The bracket that carries our seam sensor is clamped to a welding torch and can be at welding voltage, below 120 V. The sensor's metal case must not be. Design the piece that goes between the two.

Take the inner of the two M5 screws as zero; the outer one is 24 mm farther out. The bracket's flat aluminium face is 26 mm wide, centred on the screws, and runs from 46 mm inside zero to 36 mm outside it. The sensor's flat case sits at a slant and begins 11 to 19 mm inside zero. Bushes already insulate the screws from the bracket. The clamped joint must stay tight beside a hot torch, with metal dust about. 100 a year.

Dust is the real enemy here: 3 mm of any plastic stops 120 V, but dust can bridge a bare edge. So the plate stands out beyond the metal. It is 38 mm wide, 6 mm more than the bracket on each side, and passes the bracket's end by 6 mm. At the inner end it starts 30 mm inside zero, at least 10 mm before the sensor's case begins.

Phenolic laminate keeps its thickness under screw pressure and heat, where a soft thermoplastic would creep and let the sensor work loose. At 3 mm it is a stiff, flat spacer.

The two 5.5 mm holes clear the M5 screws. The plate is milled from sheet, 38 by 72 mm, with 3 mm corner radii, and needs no finish.

The model, in build123d:

```python
"""Sensor insulator. y runs outward from the axis of the torch's neck, so the inner screw, the brief's zero, is at y = 92; z = 0 lies on the bracket."""

import math
from collections import namedtuple
from build123d import *

Thread = namedtuple("Thread", "pitch head clear sink key")
M = {3: Thread(0.5, 5.5, 3.4, 6.5, 2.5), 4: Thread(0.7, 7, 4.5, 8, 3), 5: Thread(0.8, 8.5, 5.5, 10, 4), 6: Thread(1, 10, 6.6, 11, 5),
     8: Thread(1.25, 13, 9, 15, 6), 10: Thread(1.5, 16, 11, 18, 8), 12: Thread(1.75, 18, 13.5, 22, 10), 16: Thread(2, 24, 17.5, 30, 14),
     20: Thread(2.5, 30, 22, 34, 17)}


def rect(u0, u1, v0, v1, radius=0):
    return [(u0, v0, radius), (u1, v0, radius), (u1, v1, radius), (u0, v1, radius)]


SENSOR_SCREWS = [(0, 92), (0, 116)]
SENSOR_PAD = (-19, 19, 62, 134)
SENSOR_PAD_T = 3


def seat(way, level, u=0, v=0):
    """A plane that looks along way, such as "-Y", at that level; u and v are the other two coordinates, in their order."""
    k, origin, normal = "XYZ".index(way[1]), [u, v], [0, 0, 0]
    origin.insert(k, level)
    normal[k] = 1 if way[0] == "+" else -1
    return Plane(tuple(origin), x_dir=(0, 1, 0) if k == 0 else (1, 0, 0), z_dir=tuple(normal))


def seats(way, level, spots):
    return [seat(way, level, *spot) for spot in spots]


def across(axis, level):
    """The sketch plane square to an axis, with the other two coordinates in their order."""
    return {"X": Plane.YZ.offset(level), "Y": Plane.XZ.offset(-level), "Z": Plane.XY.offset(level)}[axis]


def outline(corners, plane=Plane.XY):
    """A polygon; a corner's third number is its radius or, if negative, its chamfer."""
    area = sum(a[0] * b[1] - b[0] * a[1] for a, b in zip(corners, [*corners[1:], corners[0]]))
    with BuildSketch(plane) as sketch:
        Polygon(*[c[:2] for c in corners[::1 if area > 0 else -1]], align=None)
        for u, v, size in (c for c in corners if len(c) > 2 and c[2]):
            corner = sketch.vertices().sort_by_distance((u, v, 0))[0]
            fillet(corner, size) if size > 0 else chamfer(corner, -size)
    return sketch.sketch


def slab(corners, axis, start, end, mode=Mode.ADD, taper=0):
    """Extrudes a polygon along an axis."""
    way = Vector(*[math.copysign(axis == name, end - start) for name in "XYZ"])
    extrude(outline(corners, across(axis, start)), amount=abs(end - start), dir=way, taper=taper, mode=mode)


def turned(profile, planes=Plane.XY, mode=Mode.ADD):
    """Revolves (radius, height) corners about the z of one plane or of several."""
    with BuildPart(mode=Mode.PRIVATE) as round_part:
        revolve(outline(profile, Plane.XZ), Axis.Z)
    add([Location(p) * round_part.part for p in (planes if isinstance(planes, list) else [planes])], mode=mode)


def disc(d, start, end, planes=Plane.XY, mode=Mode.ADD, bore=0):
    turned(rect(bore / 2, d / 2, start, end), planes, mode)


def bored(planes, d, depth, above=0):
    """Flat-bottomed holes under the planes."""
    disc(d, -depth, above, planes, Mode.SUBTRACT)


def pierced(spots, d, thickness):
    """Holes through a plate that lies on z = 0."""
    bored(seats("+Z", thickness, spots), d, thickness)


CUT = Mode.SUBTRACT


def flat_piece(corners, thickness, *holes):
    """A plate on z = 0; each of holes is (spots, diameter), or the corners of a window."""
    with BuildPart() as plate:
        if isinstance(corners, list):
            slab(corners, "Z", 0, thickness)
        else:
            disc(corners, 0, thickness)
        for hole in holes:
            slab(hole, "Z", 0, thickness, CUT) if isinstance(hole, list) else pierced(*hole, thickness)
    return plate.part


result = flat_piece(rect(*SENSOR_PAD, 3), SENSOR_PAD_T, (SENSOR_SCREWS, M[5].clear))
```
